A sewer crawler's gear pins pass through its aluminium side walls. This part closes each pin's hole from outside.

- The wall's outer face is flat. The hole there is a recess of 10.4 mm diameter, 2.1 mm deep, with a 0.4 mm chamfer at its mouth.
- An O-ring, 7.5 x 1.5 mm, lies in the recess and seals radially on the pin. It must not creep out.
- The pin ends 0.3 mm below the wall's face and has a blind M4 thread. An M4 button-head screw, head 7.6 mm across, goes through our part into it and draws the pin outward.
- A fixed flange stands 10 mm from the screw's axis, and a turning hub passes 8 mm above the wall.
- Sewage and grit, down to 10 m of water.
- 360 a year.

The part has to bridge a hole whose chamfered mouth is 10.4 + 2 x 0.4 = 11.2 mm wide, and carry the screw's pull to the wall around it. A common large M4 washer is 12 mm across and would rest on a rim of only 0.4 mm. I make it 15 mm, which gives a 1.9 mm rim and still stays 2.5 mm from the flange.

It is 1.5 mm thick. With the screw's 2.2 mm head it stands 3.7 mm off the wall, well under the hub. The 4.2 mm bore passes the M4 screw closely, so the rim stays centred on the recess. The fillet under the screw's head can be 4.7 mm across, though: on a sharp-edged bore the head would ride on its fillet and not sit flat. So the bore has a 0.3 mm chamfer at both ends, which opens it to 4.8 mm there and lets either side face the screw.

The O-ring seals on the pin and the pin's thread is blind, so the washer itself needs no seal; it only shuts the ring in. Stainless 304 stands the sewage. It is turned from bar and faced in a second chucking, so that both sides are flat.

The model, in build123d:

```python
"""End washer."""

from collections import namedtuple
from math import acos, sin, tan
from build123d import *

Via = namedtuple("Via", "u v")


def outline(corners, axis="z", at=0):
    """A face square to an axis, through corners (u, v). A third number rounds a corner, or chamfers it if negative; an arc passes through a Via."""
    point = {"x": lambda c: Vector(at, c[0], c[1]), "y": lambda c: Vector(c[0], at, c[1]), "z": lambda c: Vector(c[0], c[1], at)}[axis]
    path = []
    for before, corner, after in zip(corners[-1:] + corners[:-1], corners, corners[1:] + corners[:1]):
        here = point(corner)
        if len(corner) == 2:
            path.append((here, isinstance(corner, Via)))
            continue
        back, on, size = (point(before) - here).normalized(), (point(after) - here).normalized(), corner[2]
        half = acos(back.dot(on)) / 2
        leg = size / tan(half) if size > 0 else -size
        crown = [(here + (back + on).normalized() * (size / sin(half) - size), True)] if size > 0 else []
        path += [(here + back * leg, False), *crown, (here + on * leg, False)]
    edges = []
    for (a, a_via), (b, b_via), (c, _) in zip(path, path[1:] + path[:1], path[2:] + path[:2]):
        if not a_via and (a - b).length > 1e-6:
            edges.append(Edge.make_three_point_arc(a, b, c) if b_via else Edge.make_line(a, b))
    return Face(Wire(edges))


def spin(corners, mode=Mode.ADD):
    """Revolves a half section (radius, z) about z."""
    revolve(outline(corners, "y"), Axis.Z, mode=mode)


outside = 15
bore = 4.2
start = 0
end = 1.5
edge = 0.3  # the bore's chamfers, which clear the fillet under the screw's head

with BuildPart() as piece:
    spin([(bore / 2, start, -edge), (outside / 2, start), (outside / 2, end), (bore / 2, end, -edge)])

result = piece.part
```
